- This piece sits in the fuselage's soft foam flank and receives the removable right wing of a small plane.
- Datum: the joiner's axis at the joint plane.
- Joiner: 6 mm carbon tube, passing straight through.
- Incidence pin on the wing: 4 mm across, 8 mm long, 82 mm aft and 3 mm up.
- Locking tongue on the wing: 9 × 4.2 mm, 10.5 mm long, 13.5 mm aft and 6.5 mm down. It has an M3 thread, vertical, 6 mm inboard of the joint, reached from below.
- Power connector, 10.2 × 5.2 mm: must pass 32 mm aft, 2 mm up.
- Signal socket, 9 × 4.2 mm: held 50 mm aft, 2 mm up.
- Wing section at the joint: 167 mm long, about 25 mm high.
- Load: 28 N vertical at the joiner.
- Outdoors, in full sun. 6,000 a year.

Foam can't locate a 6 mm tube or hold a screw, so a rigid piece has to spread 28 N into it. I injection-mould it in ASA, which stands sunlight.

A 1.5 mm plate forms the joint face. Skirts 1.2 mm thick run up to 11.7 mm inboard along the upper and lower skin and give the glue its area. They meet the plate in a 0.8 mm inside radius.

The joiner's sleeve is 9 mm long behind the plate. Its bore tapers from 6.45 to about 6.2 mm, so it draws from the mould and guides the tube in. Spread over the full length, the bearing pressure would be 28 / (6 × 10.5) = 0.44 MPa, but a straight tube in a tapered bore bears near one end. On only 1 mm of length it is 28 / (6 × 1) = 4.7 MPa, still far below ASA's yield strength of about 40 MPa. The pin has a similar sleeve, 8 mm long.

The tongue enters a sleeve with 0.1 mm clearance all round and a flared mouth. A flat seat below takes the screw's head. Its 3.4 mm hole crosses the draw direction, so it is drilled after moulding instead of needing a slide.

CAD program (CadQuery, mm):

```python
"""Fuselage fitting right, drawn as the left one and mirrored.

x runs toward the left wing, y aft from the aircraft's nose, z up; the joiner's axis meets the joint plane at (-56.5, 263, 3).
"""

import math
import cadquery as cq

DRAFT = 1
GLUE = 0.1  # bond line
WING_FOIL = [(0.01, 0.18, 0.38), (0.04, 0.39, 0.66), (0.1, 0.62, 0.86), (0.2, 0.86, 0.98), (0.35, 1, 0.95),
             (0.5, 0.95, 0.77), (0.68, 0.7, 0.5), (0.85, 0.35, 0.235), (1, 0, 0)]
TRAILING_EDGE = 1.6
ROOT_X, LEADING_Y, ROOT_TRAILING_Y = 56.5, 229, 396
FITTING_Y, FITTING_PLATE, SKIRT = (244, 379), 1.5, 11.7
SKIRT_Y = (255, 269.5, 351, 368.5)
SKIRT_WALL, SKIRT_R = 1.2, 0.8  # the radius lies inside, between skirt and plate
SPAR_Y = 263
SPAR_Z = 3
JOINER = (6, 4, 340)
LOCK_X, LOCK_Y, LOCK_Z = 50.5, 276.5, -3.5  # a thumb screw from below holds a tongue of the wing's fitting in a sleeve of the fuselage's
LOCK_TONGUE, LOCK_PLAY = (9, 4.2, 10.5), 0.1  # width, thickness, length
LOCK_SEAT_Z = -8.4
LOCK_HOLE = 3.4
PIN_Y, PIN_Z, PIN_D = 345, 6, 4  # incidence pin
SLEEVE_L = (9, 8)  # round the joiner and the pin
POWER_Y, SIGNAL_Y, PLUG_Z = 295, 313, 5
XT30 = (10.2, 5.2)
SIGNAL_PLUG = (9, 4.2)


def rib(x, lead, trail, height, depth, rise, end_rise):
    """An aerofoil across x."""
    def point(share, off):
        return cq.Vector(x, lead + (trail - lead) * share, rise + (end_rise - rise) * share + off)

    upper = [point(c, height * u + TRAILING_EDGE / 2 * c) for c, u, _ in WING_FOIL]
    lower = [point(c, -depth * d - TRAILING_EDGE / 2 * c) for c, _, d in WING_FOIL]
    steps = [c ** 0.5 for c, _, _ in WING_FOIL]
    skin = cq.Edge.makeSpline(upper[::-1] + [point(0, 0)] + lower,
                              parameters=[1 - s for s in steps[::-1]] + [1] + [1 + s for s in steps])
    return cq.Wire.assembleEdges([skin, cq.Edge.makeLine(lower[-1], upper[-1])])


def prism(x, y0, y1, z0, z1, amount, taper=0):
    """A rectangular block that starts at x and runs along it."""
    return (
        cq.Workplane("YZ", origin=(x, 0, 0))
        .polyline([(y0, z0), (y1, z0), (y1, z1), (y0, z1)])
        .close()
        .extrude(amount, taper=taper)
    )


def cone(x, y, z, d, length, taper=DRAFT):
    """A drafted pin that is d across at its foot."""
    return cq.Solid.makeCone(d / 2, d / 2 - length * math.tan(math.radians(taper)), length,
                             cq.Vector(x, y, z), cq.Vector(-1, 0, 0))


def skirt_plan():
    """A root fitting seen from above."""
    neck, edge = ROOT_X - FITTING_PLATE, ROOT_X - SKIRT
    (y0, y1), (a, b, c, d) = FITTING_Y, SKIRT_Y
    return (
        cq.Workplane("XY")
        .polyline([(ROOT_X + 3, y0), (neck, y0), (neck, a), (edge, b), (edge, c), (neck, d), (neck, y1), (ROOT_X + 3, y1)])
        .close()
        .extrude(32, both=True)
    )


def socket_body():
    return cq.Workplane(obj=cq.Solid.makeLoft([
        rib(ROOT_X, LEADING_Y, ROOT_TRAILING_Y, 17.8, 7.2, 0, 2.6),
        rib(ROOT_X - SKIRT - 1, 219, 406, 19.4, 8.8, 0, 2.3),
    ], True))


def skirt_room(body):
    """The room between a fitting's skirts, rounded where they meet its plate."""
    return (
        body.translate((0, 0, -SKIRT_WALL))
        .intersect(body.translate((0, 0, SKIRT_WALL)))
        .intersect(prism(ROOT_X - FITTING_PLATE, FITTING_Y[0] - 2, FITTING_Y[1] + 2, -30, 30, -2 * SKIRT))
        .faces(">X")
        .edges("not |Z")
        .fillet(SKIRT_R)
    )


def lock_block(grow, length, taper=0.7, low=None):
    """The tongue of the wing's lock, grown all round, from the joint's face inboard."""
    width, thick, _ = LOCK_TONGUE
    return prism(ROOT_X, LOCK_Y - width / 2 - grow, LOCK_Y + width / 2 + grow,
                 low or LOCK_Z - thick / 2 - grow, LOCK_Z + thick / 2 + grow, -length, taper)


def root_socket_blank():
    """The fuselage's half of the wing joint."""
    back, half = ROOT_X - FITTING_PLATE, LOCK_TONGUE[0] / 2 + SKIRT_WALL + 0.5
    body = socket_body()
    socket = (
        body
        .union(prism(ROOT_X - SKIRT, LOCK_Y - half, LOCK_Y + half, LOCK_SEAT_Z - 0.04, 0, SKIRT, 0.6))  # seat of the thumb screw
        .cut(skirt_room(body))
        .intersect(skirt_plan())
        .union(lock_block(LOCK_PLAY + SKIRT_WALL, SKIRT, low=LOCK_SEAT_Z + 0.5))
        .union(cq.Workplane(obj=cone(back, SPAR_Y, SPAR_Z, 9.8, SLEEVE_L[0])))  # sleeve of the joiner
        .union(cq.Workplane(obj=cone(back, PIN_Y, PIN_Z, 7.5, SLEEVE_L[1])))  # sleeve of the incidence pin
    )
    for hole in socket_holes():
        socket = socket.cut(hole)
    return socket


def make_root_socket_left():
    lock_hole = (
        cq.Workplane("XY", origin=(LOCK_X, LOCK_Y, LOCK_SEAT_Z - 1))
        .circle(LOCK_HOLE / 2)
        .extrude(1.5 - LOCK_SEAT_Z)
    )
    return root_socket_blank().cut(lock_hole)


def socket_holes():
    return [lock_block(LOCK_PLAY, SKIRT), lock_block(LOCK_PLAY + 0.4, 0.6, 45),
            cq.Workplane(obj=cone(ROOT_X, SPAR_Y, SPAR_Z, JOINER[0] + 0.45, FITTING_PLATE + SLEEVE_L[0], 0.7)),
            cq.Workplane(obj=cone(ROOT_X, PIN_Y, PIN_Z, PIN_D + 0.3, FITTING_PLATE + SLEEVE_L[1], 0.7)),
            *(prism(ROOT_X + 0.01, y - (w + play) / 2, y + (w + play) / 2,
                    PLUG_Z - (h + play) / 2, PLUG_Z + (h + play) / 2, -FITTING_PLATE - 0.5)
              for y, (w, h), play in ((POWER_Y, XT30, 2.5), (SIGNAL_Y, SIGNAL_PLUG, GLUE)))]


result = make_root_socket_left().mirror("YZ")
```
